Above the top doors of our 1,200 mm wide cabinet we need a panel that houses the humidity controller. Measure x from the cabinet's middle and height from a line 28 mm below the roof's top.

The doors' faces stand 41 mm before the frame, and the panel should be flush with them. The doors' top edges are at −33. M5 screws come through the frame from inside at x = 0 and ±575, height 0.

Behind the panel sits a board of 200 x 46 mm, centred at x = 450, with fixings at x = 356, 476 and 524, height ±18. Its display shows over 72 x 29 mm at x = 404. Four 9.7 mm buttons come through at x = 464, 488, 512 and 536. A buzzer with a 22 mm thread goes at x = 187. A film of 198 x 45 mm will be glued over the controls.

It is wiped with isopropanol. One per cabinet, 400 a year.

I make a shallow tray, 1,200 x 56 x 41 mm, folded from one blank of 1 mm stainless 304. Its 41 mm walls stand on the frame and bring the face level with the doors. They also stiffen a long, thin panel and close in the board. The height of 56 mm reaches the roof's top and leaves 5 mm above the doors.

The cabinet's M5 screws come from behind, so the front has no holes for them. The folded sheet alone would give them no thread, as the inside of its face is 40 mm from the frame. So three stainless studs, 8 mm across and 40 mm long, are welded behind the face at x = 0 and ±575, height 0, and tapped M5, 15 mm deep. They end level with the walls, so the screws don't pull the face in. Capacitor-discharge welding barely marks the 1 mm front. Six 4.2 mm holes take the board's standoffs, and the glued film hides them.

The buttons get 10.5 mm holes, 0.4 mm clear all round, so they don't rub. The display has a 72 x 29 mm cut-out, and the buzzer a 22.3 mm hole.

At 400 a year, a laser cuts these mixed openings without tooling. All are well clear of the bends, so folding doesn't pull them out of shape.

The part in CadQuery (millimetres):

```python
"""Fascia, lying on its face: z = 0 is the front, and y runs downward from the brief's height line."""

import cadquery as cq

SKIN = 1
RELIEF_T, CORNER_GAP = 2.5, 0.15  # at folded corners: relief in thicknesses, gap in mm
WIDTH = 1200
PROUD = 41  # face before the frame, flush with the doors
FASCIA_H = 56
FRAME_SCREWS = [(x, 0) for x in (-575, 0, 575)]
STUD_D, STUD_THREAD = 8, 15  # weld studs for the frame's screws: diameter, depth of thread
PANEL_X, BUZZER_X = 450, 187
DISPLAY_X = -46
DISPLAY = (72, 29)
KEYS = [(14 + 24 * k, 0) for k in range(4)]
KEY_HOLE = 10.5
BOARD_HOLES = [(x, y) for x in (-94, 26, 74) for y in (-18, 18)]


def folded(l, w, h, t):
    """A U along x that stands on its web, with inside radii of t and its ends set back and relieved for the corners."""
    length = l - 2 * (t + CORNER_GAP)
    outer = (
        cq.Workplane("XY")
        .box(length, w, h, centered=(True, True, False))
        .edges("|X and <Z")
        .fillet(2 * t)
    )
    inner = (
        cq.Workplane("XY", origin=(0, 0, t))
        .box(length + 2, w - 2 * t, h, centered=(True, True, False))
        .edges("|X and <Z")
        .fillet(t)
    )
    relief = (
        cq.Workplane("XY")
        .pushPoints([(-l / 2, 0), (l / 2, 0)])
        .box(2 * RELIEF_T * t, w + 2, 2 * RELIEF_T * t)
    )
    return outer.cut(inner).cut(relief)


def tray(l, w, h, t):
    """A pan on z = 0 with four walls and relieved corners as they leave the brake."""
    ends = folded(w, l, h, t).rotate((0, 0, 0), (0, 0, 1), 90)
    return folded(l, w, h, t).union(ends)


def rods(d, z):
    """Cylinders from z up to the frame, in line with its screws."""
    return (
        cq.Workplane("XY", origin=(0, 0, z))
        .pushPoints(FRAME_SCREWS)
        .circle(d / 2)
        .extrude(PROUD - z)
    )


fascia = (
    tray(WIDTH, FASCIA_H, PROUD, SKIN)
    .moveTo(BUZZER_X, 0)
    .circle(22.3 / 2)  # IEC 60947-5-1
    .cutBlind(SKIN)
    .copyWorkplane(cq.Workplane("XY", origin=(PANEL_X, 0, 0)))
    .pushPoints(KEYS)
    .circle(KEY_HOLE / 2)
    .cutBlind(SKIN)
    .pushPoints(BOARD_HOLES)
    .circle(4.2 / 2)  # standoffs under the overlay
    .cutBlind(SKIN)
    .moveTo(DISPLAY_X, 0)
    .rect(*DISPLAY)
    .cutBlind(SKIN)
    .union(rods(STUD_D, SKIN))  # studs, welded on after folding
    .cut(rods(5, PROUD - STUD_THREAD))  # M5 threads, drawn at their nominal diameter
)

result = fascia
```
